Powder falls from a hopper's outlet onto a shaken tray. This part leads it there, and its lower edge sets how deep the powder lies. Heights are from the tray's floor, with the hopper in its middle setting.

- Above: a turned neck, 100 outside with a 1.52 wall, ends at height 124. The part carries on from it, joined for good and smooth inside.
- Below: the edge must stand 19 above the floor. The hopper can be set 14 lower or 21 higher.
- The tray is 103 wide inside. Its cover has a hole of 88, up to height 64, and above that a collar 97 wide inside, up to 84. Tray and pipe may be 5 off centre, and the tray shakes by 1.5. They must never touch.
- Flow: up to 600 litres an hour of free-flowing food powder, with no ledge to hold it.
- Wet cleaning, daily. 60 a year.

The pipe must shrink from 100 to something that leaves powder room to spread in the tray. I choose 52 outside: 25 mm stay free on each side, and the bore of 49 passes 600 l/h at 167 / 18.8 = 9 cm/s.

The funnel slopes 30° from the axis, steep enough for free-flowing powder. It starts below a 4 mm cylinder, which is butt-welded to the neck. A straight outlet follows, 60 long, and the whole piece is 105. With the hopper lowered by 14, the funnel has grown to radius 37.5 at the collar's top, where 11 mm remain. In the cover's hole 18 remain.

I have it spun in 316L of 1.52. Rolled from a cone and a tube, it would have two long seams and a ring weld to grind inside a 49 bore. Spun, it is one smooth skin with 6 mm curves, and needs only a former. The reduction is large, so it takes three stages with anneals between.

CAD program (OpenSCAD, mm):

```openscad
// Feed pipe. z = 0 is its upper edge, 124 above the tray's floor.
// FERRULE_Z and TRAY_Z (the underside of that floor) are heights above the ground.

$fn = 180;

THIN = 1.52;
NECK_R = 50;
CONE_ANGLE = 30;
KNUCKLE = 6;
FERRULE_Z = 401;
FERRULE_GASKET = 1.6;
PIPE_FERRULE_L = 28.6;
PIPE_R = 26;
PIPE_GAP = 19;
PIPE_CUFF = 4;
PIPE_TOP = FERRULE_Z - FERRULE_GASKET / 2 - PIPE_FERRULE_L;
TRAY_Z = 246;
ARC_STEPS = 12;

function unit(v) = v / norm(v);
function xy(p) = [p[0], p[1]];

// The arc of radius r that rounds corner p between its neighbours a and b.
function rounded(a, p, b, r) =
    let (
        u = unit(a - p),
        v = unit(b - p),
        half = acos(u * v) / 2,
        centre = p + unit(u + v) * r / sin(half),
        start = p + u * r / tan(half) - centre,
        from = atan2(start[1], start[0]),
        sweep = (cross(u, v) < 0 ? 1 : -1) * (180 - 2 * half)
    )
    [for (i = [0 : ARC_STEPS])
        let (angle = from + sweep * i / ARC_STEPS)
        centre + r * [cos(angle), sin(angle)]];

// A polygon; a third number rounds that corner.
module outline(points) {
    n = len(points);
    polygon([for (i = [0 : n - 1])
        let (p = points[i])
        each len(p) == 3
            ? rounded(xy(points[(i + n - 1) % n]), xy(p), xy(points[(i + 1) % n]), p[2])
            : [p]]);
}

small_r = PIPE_R;
large_r = NECK_R;
z0 = TRAY_Z + THIN + PIPE_GAP - PIPE_TOP;
z1 = (PIPE_R - NECK_R) / tan(CONE_ANGLE) - PIPE_CUFF;
z2 = -PIPE_CUFF;
z3 = 0;

step = THIN * tan(CONE_ANGLE / 2);
bore = small_r - THIN;

rotate_extrude()
    outline([
        [bore, z1 + step, KNUCKLE + THIN],
        [bore, z0],
        [small_r, z0],
        [small_r, z1, KNUCKLE],
        [large_r, z2, KNUCKLE + THIN],
        [large_r, z3],
        [large_r - THIN, z3],
        [large_r - THIN, z2 + step, KNUCKLE]
    ]);
```
